A 600 V diode needs an insulator that also seals its terminal into its steel cap, gas-tight, from -40 to 150 °C. Heights are from the mounting face: the cap's rim, of steel that expands 13 ppm/K, has a 10.5 mm opening from 8.5 to 10.9 mm with a 0.2 mm lead-in at the top, and on its axis stands a Kovar tube 3.1 mm in diameter that starts at 8.5 mm. The surface path between them must be at least 3 mm, and the cable can load the tube with 90 N upwards or with 20 N sideways applied at 23 mm; 300,000 are needed yearly.

Glass fuses to both metals in one heat, where a ceramic would need metallising and two brazes. I want a glass that shrinks less than the steel, so that the rim squeezes it: soda-lime sealing glass at 9 ppm/K does.

The shape is a plain ring, 10.5 mm outside with a 3.1 mm hole, pressed as a blank and fused in place. The surface path is (10.5 - 3.1) / 2 = 3.7 mm. It is 2.2 mm thick, from 8.5 to 10.7 mm, so all of it lies inside the rim and none stands out unsqueezed.

The 90 N pull puts only 90 / (π × 3.1 × 2.2) = 4 MPa of shear on the tube's surface. The 20 N sideways is harder: about the bead's middle, at 9.6 mm, it makes 20 × (23 - 9.6) = 268 N·mm, and so up to 268 / (π × 1.55² × 2.2) = 16 MPa of shear there, still modest for glass that the rim squeezes. The weak spot is the tube's alloy. Kovar shrinks less than this glass and leaves it in tension lengthwise, about 90 MPa by estimate. A tube alloy near 9 ppm/K should replace it before release.

The model, in build123d:

```python
"""Glass bead. As fused. z = 0 is its lower face, 8.5 mm above the mounting face."""

from build123d import *

GLASS_D = 10.5
GLASS_T = 2.2
TUBE_D = 3.1
UP = (Align.CENTER, Align.CENTER, Align.MIN)

with BuildPart() as bead:
    Cylinder(GLASS_D / 2, GLASS_T, align=UP)
    Hole(TUBE_D / 2)

result = bead.part
```
